- Purpose: join the shank adapter to the keel of a prosthetic foot, and bend in pitch with a little twist.
- Datum: floor under the toe; x toward the heel, z up.
- Head: adapter face at x = 175.8, ledge at z = 150; M8 bolts along x at z = 143.5 and 123.5. The adapter has a pocket 20.4 mm wide; beside it, the ledge has a 16 mm inside radius.
- In front of the head: 3.5 mm packing from z = 113 to 150, then a clamp face at x = 155.
- Tail: keel seat falling 16° through (197.3, 36.7), with M8 bolts at y = ±11.5.
- A block shaped to the bend first supports it 33 mm ahead of those bolts.
- Moment: 145 N·m in a toe step, 271 N·m at proof load, 78 N·m reversed in a heel step.
- About 10° forward and 5° back.
- Wet use; 2,000 a year.

A single blade as stiff as eight 1.9 mm leaves would be 3.8 mm thick and see 1,760 MPa in a toe step. The eight leaves see about 880 MPa, against 1,700 MPa for the carbon-ply laminate. At proof load they reach about 1,640 MPa, only 3% under that strength. These sums take the leaves as free to slide, and leave out the pull and push that their joined ends add. So a spring must hold 271 N·m on a test rig before anyone walks on one.

I make them as one piece, cured round thin shims in a matched mould. The shims leave 0.3 mm slits through the bend, while head and tail have no gaps under the bolts. A 3.2 mm front leaf backs the others and stops at z = 109, below the packing.

The open slits end where no bolt squeezes the laminate: at z = 116 or lower in the head, and 15 to 18 mm ahead of the tail bolts. Were the leaves joined from there on, bending would split them further. So I lay in a 0.013 mm release film that runs on from each closed slit end, up to the lower head bolt at z = 123.5 and to 5 mm past the tail bolts, under their washers. There the bolts squeeze the film's ends. The film stays in, and is too thin to draw.

The sides widen toward the keel. A 2 mm slot rises from the tail to z = 91, so the two sides can twist.

The head's shoulders are rounded to 17 mm to clear the adapter. Between them a 20 mm tongue stays square, which keeps both bolt holes closed. The top hole still has only 2.3 mm above it, so clamping must carry the load there.

The part in CadQuery (millimetres):

```python
"""Ankle spring."""

import math
import cadquery as cq

M8_CLOSE = 8.4
SLOT_W = 2
SEAT_ANGLE = 16  # the keel's rear, on which the spring sits, falls toward the heel
KEEL_TILT = 6  # the keel's edges are cut square to its chord, which rises so much
CREST = (183, 40.8)  # where the keel's rise meets the seat
KEEL_LENGTH = 222
KEEL_CORNER_R = 12
TOE_JOINT = 9.1
KEEL_PLAN = [(183, 25), (KEEL_LENGTH - KEEL_CORNER_R, 24)]
PACK_FRONT, PACK_TOP, PACK_TOP_R, PACK_T = 155, 150, 17, 23.5  # PACK_T: its tail, on the keel
BEND_OUTER_R, BEND_INNER_R = 56, 28
LEAF_COUNT, LEAF_T, SLIT_W = 8, 1.9, 0.3  # even leaves round the inside of the bend, each with a slit before it
SLIT_TOP, SLIT_END_ANGLE = 116, 61  # the slits are open from under the upper clamp so far round the bend
SHORT_LEAF_T = 3.2
SHORT_LEAF_TOP = 109
SHORT_SLITS = 2  # so many slits at the front are open only up to that leaf's top
SPRING_SLOT_TOP = 91  # a slot runs up its middle, from the tail to just under the clamp plate
PACK_WIDTHS = [(160, 15.3), (130, 16.2), (110, 17.3), (90, 18.7), (60, 21), (36, 23.2), (20, 24.5)]  # (z, half width)
TONGUE_W = 20
TONGUE_R = 6
TONGUE_EDGE_R = 2
REAR_BOLT_ALONG, REAR_BOLT_Y = 44, 11.5  # along the seat from the pack's outer corner
UPPER_BOLT_Z = (143.5, 123.5)
# From each closed slit end a release film of 0.013 mm parts the leaves further: up to the lower bolt in the head, and to 5 mm past
# the bolts, under their washers, in the tail. It is laid in with the plies, stays in and is too thin to draw
PLATE_T = 4.5


def cos(angle):
    return math.cos(math.radians(angle))


def sin(angle):
    return math.sin(math.radians(angle))


def tan(angle):
    return math.tan(math.radians(angle))


def seat_z(x, above=0):
    """Height at x of the keel's seat, or of a plane that lies so far above it."""
    return CREST[1] - (x - CREST[0]) * tan(SEAT_ANGLE) + above / cos(SEAT_ANGLE)


BEND = 90 - SEAT_ANGLE
LEAF_PITCH = LEAF_T + SLIT_W
SPACER_BACK, PACK_BACK = PACK_FRONT + SHORT_LEAF_T + SLIT_W, PACK_FRONT + SHORT_LEAF_T + LEAF_COUNT * LEAF_PITCH
OUTER_FACE, INNER_FACE = (PACK_FRONT, 0, BEND_OUTER_R), (PACK_BACK, PACK_T, BEND_INNER_R)  # x, height over the seat, radius
PAST_END = KEEL_LENGTH + 5
CHORD = cq.Plane((0, 0, TOE_JOINT), (1, 0, tan(KEEL_TILT)), (-tan(KEEL_TILT), 0, 1))  # the keel's plan lies in it
SEAT = cq.Plane((PACK_FRONT, 0, seat_z(PACK_FRONT)), (1, 0, -tan(SEAT_ANGLE)), (tan(SEAT_ANGLE), 0, 1))
REACH = 50  # half the length of a prism that is trimmed afterwards


def side_view():
    """A workplane for side profiles, to be extruded by 2 * REACH across y."""
    return cq.Workplane("XZ", origin=(0, REACH, 0))


def between(upper, lower):
    """A slab across y between two faces that come down and bend out along the seat."""
    (xu, au, ru), (xl, al, rl) = upper, lower
    return (
        side_view()
        .polyline([
            (xl, PACK_TOP),
            (xl, seat_z(xl, al)),
            (PAST_END, seat_z(PAST_END, al)),
            (PAST_END, seat_z(PAST_END, au)),
            (xu, seat_z(xu, au)),
            (xu, PACK_TOP),
        ])
        .close()
        .extrude(2 * REACH)
        .edges(cq.selectors.NearestToPointSelector((xl, 0, seat_z(xl, al))))
        .fillet(rl)
        .edges(cq.selectors.NearestToPointSelector((xu, 0, seat_z(xu, au))))
        .fillet(ru)
    )


def front_view(widths):
    """A prism along x through (z, half width)."""
    right = [(w, z) for z, w in widths]
    left = [(-w, z) for z, w in reversed(widths)]
    return (
        cq.Workplane("YZ")
        .spline(right)
        .lineTo(*left[0])
        .spline(left[1:], includeCurrent=True)
        .close()
        .extrude(PAST_END)
    )


def bend_centre(x, above, r):
    """The centre of the bend of a face that comes down at x and runs out so far above the seat."""
    return x + r, seat_z(x, above) + r * tan(BEND / 2)


def slit_x(k):
    """Where the middle of slit k rises, counted from the front."""
    return SPACER_BACK - SLIT_W / 2 + k * LEAF_PITCH


def slits():
    x, z = bend_centre(*INNER_FACE)
    end = 180 + SLIT_END_ANGLE
    sketch = side_view()
    for k in range(LEAF_COUNT):
        top = SHORT_LEAF_TOP if k < SHORT_SLITS else SLIT_TOP
        inner_r = x - slit_x(k) - SLIT_W / 2
        outer_r = inner_r + SLIT_W
        sketch = (
            sketch.moveTo(x - inner_r, top)
            .lineTo(x - inner_r, z)
            .tangentArcPoint((x + inner_r * cos(end), z + inner_r * sin(end)), relative=False)
            .tangentArcPoint((x + outer_r * cos(end), z + outer_r * sin(end)), relative=False)
            .tangentArcPoint((x - outer_r, z), relative=False)
            .lineTo(x - outer_r, top)
            .tangentArcPoint((x - inner_r, top), relative=False)
            .close()
        )
    return sketch.extrude(2 * REACH)


def spacer_seat():
    """The step above the short leaf."""
    return (
        side_view()
        .moveTo(SPACER_BACK - 2 * SHORT_LEAF_T, SHORT_LEAF_TOP)
        .rect(2 * SHORT_LEAF_T, REACH, centered=False)
        .extrude(2 * REACH)
    )


def tongue():
    """The pack's tongue."""
    return (
        cq.Workplane("XY", origin=(PACK_FRONT, 0, PACK_TOP - REACH))
        .box(PACK_BACK - PACK_FRONT, TONGUE_W, REACH, centered=(False, True, False))
        .edges("|X")
        .fillet(TONGUE_R)
        .faces(">X")
        .edges()
        .fillet(TONGUE_EDGE_R)
    )


def shoulders():
    """What is rounded off the spring's head on both sides of the tongue."""
    x, z = PACK_BACK - PACK_TOP_R, PACK_TOP - PACK_TOP_R
    return (
        side_view()
        .moveTo(x, z)
        .rect(REACH, REACH, centered=False)
        .extrude(2 * REACH)
        .cut(side_view().moveTo(x, z).circle(PACK_TOP_R).extrude(2 * REACH))
        .cut(tongue())
    )


def spring_body():
    """The spring's outside: its tapered sides, the keel's rear end and the shoulders."""
    plan = cq.Sketch().rect(2 * KEEL_LENGTH, 2 * KEEL_PLAN[-1][1]).vertices().fillet(KEEL_CORNER_R - 0.5)
    keel = cq.Workplane(CHORD).workplane(offset=-REACH).placeSketch(plan).extrude(PACK_TOP + REACH)
    return between(INNER_FACE, OUTER_FACE).intersect(front_view(PACK_WIDTHS)).intersect(keel).cut(shoulders())


def spring_slot():
    """The slot up the spring's middle, with a round end."""
    return (
        cq.Workplane("YZ")
        .center(0, SPRING_SLOT_TOP / 2)
        .slot2D(SPRING_SLOT_TOP, SLOT_W, 90)
        .extrude(PAST_END)
    )


upper_bolts = (
    cq.Workplane("YZ", origin=(PACK_FRONT - PLATE_T, 0, 0))
    .pushPoints([(0, z) for z in UPPER_BOLT_Z])
    .circle(M8_CLOSE / 2)
    .extrude(PLATE_T + PACK_T)
)
rear_bolts = (
    cq.Workplane(SEAT)
    .workplane(offset=-PLATE_T)
    .pushPoints([(REAR_BOLT_ALONG, y) for y in (-REAR_BOLT_Y, REAR_BOLT_Y)])
    .circle(M8_CLOSE / 2)
    .extrude(PACK_T + 2 * PLATE_T)
)

result = (
    spring_body()
    .cut(spacer_seat())
    .cut(slits())
    .cut(spring_slot())
    .cut(upper_bolts)
    .cut(rear_bolts)
)
```
